- Job: seal a servo motor's encoder cable where it leaves the plastic cover, to IP55.
- Cable: round, 7 mm.
- Datum: the flat seat on the cover's outside, height measured outward along the cable.
- Cover: a 9.4 mm hole through a wall about 2.2 mm thick.
- Inside the cover, a ferrule on the cable has an 11 mm flange 3 mm below the datum. A pull on the cable draws it outward.
- A rigid guard is fixed over the seat after this part. Its inner roof lies 6.2 mm above the datum, with a 7.2 mm hole for the cable. One wall leans in to 5.3 mm from the cable's axis under the roof.
- Oil mist outside, warm inside.
- Quantity: 20,000 a year.

The guard goes on after this part, so it can do the squeezing. The part is a bush of NBR, which stands up to oil mist, moulded with its parting line at the shoulder.

Above the seat it is 7.3 mm high, in a space of 6.2 mm. The guard shortens it by 1.1 mm, or 15%, and so presses its shoulder on the seat. This does not tighten the body on the cable: the rubber has room outside and swells that way, and a free bore would widen by about 8.5%, from 6.4 to 6.9 mm. The shoulder is 11.2 mm across, 0.9 mm a side wider than the hole. The body tapers to 10.6 mm and has a rounded top edge, to fit beside the leaning wall.

The bore is 6.4 mm, so it grips the 7 mm cable before the guard is on. A 9.4 mm neck fills the hole. Its 1.5 mm wall is squeezed to 1.2 mm between the hole and the cable, and that is what seals the cable. At 3 mm it stands a little out of the wall inside, where the ferrule's flange meets rubber first when the cable is pulled.

CAD program (OpenSCAD, mm):

```openscad
// Cable grommet.

$fn = 96;

HOOD_H = 8;
HOOD_WALL = 1.8;
CABLE_D = 7;
BUSH_D = 11.2;
BUSH_NECK_D = 9.4;
BUSH_NECK_L = 3;
BUSH_SQUEEZE = 1.1;
CABLE_GRIP = 0.6;

r = (CABLE_D - CABLE_GRIP) / 2;
top = HOOD_H - HOOD_WALL + BUSH_SQUEEZE;

rim_r = 0.5;                // rounding of the outer top edge
taper = atan(0.3 / top);    // lean of the outer wall
rim_x = BUSH_D / 2 - 0.3 - rim_r * (1 - sin(taper)) / cos(taper);
rim_steps = 24;

// Half a section to revolve about z: points (r, z)
module profile() {
    polygon(concat(
        [
            [r, -BUSH_NECK_L],
            [BUSH_NECK_D / 2 - 0.3, -BUSH_NECK_L],
            [BUSH_NECK_D / 2, 0.5 - BUSH_NECK_L],
            [BUSH_NECK_D / 2, 0],
            [BUSH_D / 2, 0]
        ],
        [
            for (i = [0 : rim_steps])
                let (a = taper + (90 - taper) * i / rim_steps)
                [rim_x + rim_r * cos(a), top - rim_r + rim_r * sin(a)]
        ],
        [[r, top]]
    ));
}

module grommet() {
    rotate_extrude() profile();
}

grommet();
```
